Six sealed lead-acid batteries, 15 kg in all, lie two high and three deep in a steel bay. Something must carry them 13.7 mm above the bay's floor, insulate them and catch any acid that drips. The bay is 471.6 long, and flanges 1.5 thick and 12 high stand inside its ends and, in one bay, inside its left edge. Across it, measured from the partition on the right, the batteries reach from 0 to 94, with their lids facing left, and the clamping straps stand at 103. Under the batteries, the partition's foot reaches 16 out, with studs 10.5 high on it. Screw tips come in from the left as far as 94 from the partition, about 7 above the floor. The material must be flame retardant. Two bays in each of 3,000 cabinets make 6,000 a year.

A shallow dish with a wide rim carries and insulates the batteries, which lie on the rim, and catches what drips from them. Sealed batteries leak mostly at the lid, and the lids stand 94 from the partition, 8 mm beyond the basin's mouth, so their drips land on the rim and would run off a plain flat one onto the steel floor. The rim's left edge and both ends are therefore turned up 3 mm within the same outline, and a channel 10 wide and 2 deep leads from in front of each lower battery's lid across the rim into the basin. The right edge stays flat, since the batteries lie over it; the lower ones are lifted over the left edge as they go in. The channels start 98 from the partition and no further: their undersides are 10.4 above the floor, which clears the screw tips but not the 12 high flange at the left edge. The tray is thermoformed from 1.5 mm flame-retardant ABS, which ends up about 1.3 thick. The tool is simple. The flat right edge is easy to trim, and the turned-up edges need a level cut along their tops.

The outline of 102 x 470.6 leaves 0.5 play all round. The basin is 62 x 440 at its floor and 12.4 deep, so it holds about 0.34 litre.

Its width is set by what lies beside it. On the right the rim bridges the partition's foot and clears the studs by 1.9 mm. On the left it passes over the screw tips. The batteries still bear on flat rim along both sides, broken only by the channels on the left.

The basin's walls have 3° of draft, and the bends are rounded so that the sheet isn't thinned sharply. The turned-up edges stand straight for only 1.5 mm above their bends, so they need no draft, and the channels have round bottoms.

The part in CadQuery (millimetres):

```python
"""Tray. The batteries lie on its rim, which lifts their lowest blades above the flange at the bay's left edge.

The origin is the middle of the tray, on the bay's floor; the partition's face is at x = 51.5.
"""

from math import cos, radians, tan
import cadquery as cq

WIDTH = 187
CASE_L = 475
COVER_T = 1
WALL_T = 1.2
PAN_T = 1.5
INNER_X = WIDTH / 2 - COVER_T
PANEL_Y = CASE_L - COVER_T  # outer face of the rear panel
FRONT_Y, REAR_Y = WALL_T, PANEL_Y - WALL_T  # inner faces of the two walls
BATTERY_H = 94
STRAP_T = 3
STRAP_X = INNER_X - PAN_T - STRAP_T
FILM_T = 0.25
PAD_SQUEEZED = 8.75
TRAY_T = 1.3
TRAY_H, TRAY_DRAFT, TRAY_R, BASIN_W, BASIN_L = 13.7, 3, 1.5, 62, 440
EDGE_H = 3  # the rim's left edge and ends are turned up, to hold what drips from the lids
CHANNEL_R, CHANNEL_D, CHANNEL_END_R = 7.25, 2, 4  # round-bottomed, 10 wide at the rim
CHANNEL_X, CHANNEL_YS = -47, (-152, 0, 152)  # one before each lower lid; at the rim they start 98 from the partition
LID_X = FILM_T + PAD_SQUEEZED - STRAP_X
PARTITION_X = LID_X + BATTERY_H
TRAY_W, TRAY_L = PARTITION_X + STRAP_X - 1, REAR_Y - FRONT_Y - 1
UP = (True, True, False)


def channel(y, grow):
    """A channel from before a battery's lid into the basin, grown outward from its inside."""
    return (
        cq.Workplane("YZ", origin=(CHANNEL_X - grow, y, TRAY_H - CHANNEL_D + CHANNEL_R))
        .circle(CHANNEL_R + grow)
        .extrude(grow - CHANNEL_X)
        .faces("<X")
        .edges()
        .fillet(CHANNEL_END_R + grow)
    )


def tray_dish(grow):
    """The tray's basin under its rim, with the channels, grown outward from its inside."""
    floor, rim, lean = TRAY_T - grow, TRAY_H - grow, tan(radians(TRAY_DRAFT))
    more = 2 * ((rim - TRAY_T) * lean + grow / cos(radians(TRAY_DRAFT)))
    outline = cq.Sketch().rect(BASIN_W + more, BASIN_L + more).vertices().fillet(8 + grow)
    inset = TRAY_T - grow
    slab = (  # its sides turn the rim up; it runs out past the partition's side, which stays flat
        cq.Workplane("XY", origin=(20, 0, rim))
        .box(TRAY_W + 40 - 2 * inset, TRAY_L - 2 * inset, 20, centered=UP)
        .edges("|Z or <Z")
        .fillet(TRAY_R + grow)
    )
    rim_edges = cq.selectors.BoxSelector(
        (-BASIN_W / 2 - 5, -BASIN_L / 2 - 5, rim - 0.01), (BASIN_W / 2 + 5, BASIN_L / 2 + 5, rim + 0.01)
    )
    dish = (
        cq.Workplane("XY", origin=(0, 0, rim))
        .placeSketch(outline)
        .extrude(floor - rim, taper=TRAY_DRAFT)
        .union(slab)
        .faces("<Z")
        .edges()
        .fillet(TRAY_R + grow)
        .edges(rim_edges)
        .fillet(TRAY_R + TRAY_T - grow)
    )
    for y in CHANNEL_YS:
        dish = dish.union(channel(y, grow))
    return dish


result = (
    tray_dish(TRAY_T)
    .cut(tray_dish(0))
    .intersect(  # trims the right edge and the tops of the turned-up ones
        cq.Workplane("XY", origin=(-20, 0, 0)).box(TRAY_W + 40, TRAY_L + 40, TRAY_H + EDGE_H, centered=UP)
    )
)
```
